- Holds a gas regulator in the rear right corner of a grill body, and shades it from the firebox in front of and above it.
- Datum: x inwards from the side panel's inner face, y backwards from a line of two 3.2 mm rivet holes in that panel, z from midway between them. The holes are at z = ±29.
- An adapter carries the regulator. Its axis runs front to back at x = 46.3, z = -16. Its hexagon seats from behind at y = -23.5.
- In front of the hexagon it has a 15.9 mm threaded shank, 13 mm long, for a nut 9.5 mm thick.
- The regulator's round body, 52 mm across, stands behind the hexagon, centred on x = 46.3, and reaches z = 18. A 20 mm cap on it reaches z = 32.
- The firebox's end, an upright sheet, hangs at x = 20 to 21. Its rear edge slopes up and backwards from y = -31, z = 17 to y = -2, z = 105.
- While the gas pipe is being connected, the adapter may be pushed backwards or forwards with 100 N.
- Outdoors. 2,000 a year.

The adapter has to be held 46 mm off the wall and the regulator needs a screen on its firebox side, so one plate does both. It is an angle in stainless 304, laser-cut and bent once.

The short leg is 36 mm long and 78 mm high, with two 3.2 mm rivet holes. The long leg runs 82 mm inwards in front of the regulator. It covers the 52 mm body across its full width and up to z = 24, which is 6 mm above the body's top. The last 8 mm of the cap stay unscreened. This counts only heat from straight in front: the firebox goes on above the leg, and from there it still shines on the top of the body and the cap. The regulator's temperature must therefore be measured with all burners on full, and compared with its maker's limit.

The long leg stops 15 mm lower than the short one, to clear the firebox's end. At z = 24 that end's edge passes 2.7 mm in front of the leg; at z = 39 it would run 2 mm into it.

A 16.2 mm hole passes the shank. With the 9.5 mm nut, the 13 mm shank allows up to 3.5 mm of plate.

The plate is 2.5 mm thick. A push of 100 N bends the long leg at its root: 100 × 44 / (63 × 2.5² / 6) = 67 MPa, far below yield.

The part in CadQuery (millimetres):

```python
"""Regulator bracket. Here x runs outwards, so the part lies at negative x; y and z are as in the brief."""

import cadquery as cq

T = 1.2
PLATE = 2.5
RIVET_HOLE = 3.2
SIDES = (1, -1)
BODY_X = 382.5
INSIDE_X = BODY_X - T
MOUNT_Y, MOUNT_Z, MOUNT_PITCH = 494, 71, 58  # rivets of the regulator's bracket
REG_X = 335
REG_Y = 468
REG_Z = 55

x, y = REG_X - INSIDE_X, REG_Y - MOUNT_Y

# The bent sheet, with an inner radius of its own thickness
bracket = (
    cq.Workplane("XY", origin=(0, 0, -39))
    .moveTo(x - 36, y)
    .lineTo(-2 * PLATE, y)
    .tangentArcPoint((2 * PLATE, 2 * PLATE))
    .lineTo(0, 10)
    .lineTo(-PLATE, 10)
    .lineTo(-PLATE, y + 2 * PLATE)
    .tangentArcPoint((-PLATE, -PLATE))
    .lineTo(x - 36, y + PLATE)
    .close()
    .extrude(78)
)

notch = cq.Workplane("XY", origin=(x - 36, y, 24)).box(
    36 - x, 3 * PLATE, 15, centered=False
)

rivet_holes = (
    cq.Workplane("YZ")
    .pushPoints([(0, s * MOUNT_PITCH / 2) for s in SIDES])
    .circle(RIVET_HOLE / 2)
    .extrude(3, both=True)
)

regulator_hole = (
    cq.Workplane("XZ", origin=(x, y, REG_Z - MOUNT_Z))
    .circle(16.2 / 2)
    .extrude(3, both=True)
)

result = bracket.cut(notch).cut(rivet_holes).cut(regulator_hole)
```
